This small rocker holds a gramophone's needle and passes its sideways shake to the diaphragm. All distances are measured outward from the soundbox's centre axis. It rocks between two facing steel points with 90 degree cones, on a cross axis at 27.5 mm, and must have no play there. A 1.6 mm brass bar from the diaphragm ends at 24.5 mm and is soldered in. The part passes through a 5 mm wide slot and notch in the soundbox, whose outside is at 31.5 mm. Standard needles, 16 mm long with shanks from 1.0 to 1.6 mm, are changed by hand after every side with an M2.5 thumb screw, and the needle's point should stand at 54 mm. The load on the point is at most 1.2 N. Production is 400 a year.

Brass C360 suits both the fine drilling and the soldered bar. The part is turned, then nickel-plated, since fingers touch it at every needle change.

The stem is 4 mm, which leaves 0.5 mm each side in the slot. It starts at 20 mm, with a 1.65 mm hole for the bar that ends before the pivot hole. At 27.5 mm a 1.2 mm cross hole has a 90 degree countersink on each side, 2.8 mm across. The cones seat in these, and screwing them in takes up all play. The point is 26.5 mm from the pivot and the diaphragm 27.5, so the motion passes on almost one to one.

Outside the soundbox, from 38 to 44 mm, the head grows to 7 mm to give the thumb screw some thread. The needle hole is 1.7 mm, 6 mm deep, which puts the point at 54. The screw crosses it at half depth and presses thin or thick shanks against the far wall, which bears them above and below the cross hole, drilled right through.

The part in CadQuery (millimetres):

```python
"""Needle chuck. Rocks without play on two cone points and takes needles of 1.0 to 1.6; z is the distance from the middle of the soundbox."""

import cadquery as cq

BAR_D = 1.6
PIVOT_Y = 27.5
PIVOT_HOLE, PIVOT_SEAT = 1.2, 2.8  # a 90 degree seat on each side of the stem
STEM_D = 4
CHUCK_D = 7
CHUCK_TOP = 20
CHUCK_END = 44
CHUCK_DEPTH = 6
NEEDLE_D = 1.6


def drilled(d, depth):
    """The room of a blind drilled hole, from z = 0 down."""
    return (
        cq.Workplane("XZ")
        .polyline([(0, 0), (d / 2, 0), (d / 2, -depth), (0, -depth - 0.3 * d)])
        .close()
        .revolve(360, (0, 0, 0), (0, 1, 0))
    )


THUMB_Y, BAR_DEPTH = CHUCK_END - CHUCK_DEPTH / 2, 4.5

part = (
    cq.Workplane("XY", origin=(0, 0, CHUCK_TOP))
    .circle(STEM_D / 2)
    .extrude(CHUCK_END - CHUCK_DEPTH - CHUCK_TOP)
    .faces("<Z")
    .edges()
    .chamfer(0.3)
    .faces(">Z")
    .workplane()
    .circle(CHUCK_D / 2)
    .extrude(CHUCK_DEPTH)
    .faces(">Z")
    .edges()
    .chamfer(0.3)
)

needle_hole = drilled(NEEDLE_D + 0.1, CHUCK_DEPTH).translate((0, 0, CHUCK_END))
bar_hole = (
    drilled(BAR_D + 0.05, BAR_DEPTH + 0.3)
    .rotate((0, 0, 0), (1, 0, 0), 180)
    .translate((0, 0, CHUCK_TOP))
)
part = part.cut(needle_hole).cut(bar_hole)

for plane, x in (("YZ", STEM_D / 2), ("ZY", -STEM_D / 2)):
    part = part.copyWorkplane(cq.Workplane(plane, origin=(x, 0, PIVOT_Y))).cskHole(
        PIVOT_HOLE, PIVOT_SEAT, 90, depth=STEM_D
    )

thumb_hole = (
    cq.Workplane("XZ", origin=(0, 0, THUMB_Y)).circle(1.25).extrude(CHUCK_D, both=True)
)  # M2.5

result = part.cut(thumb_hole)
```
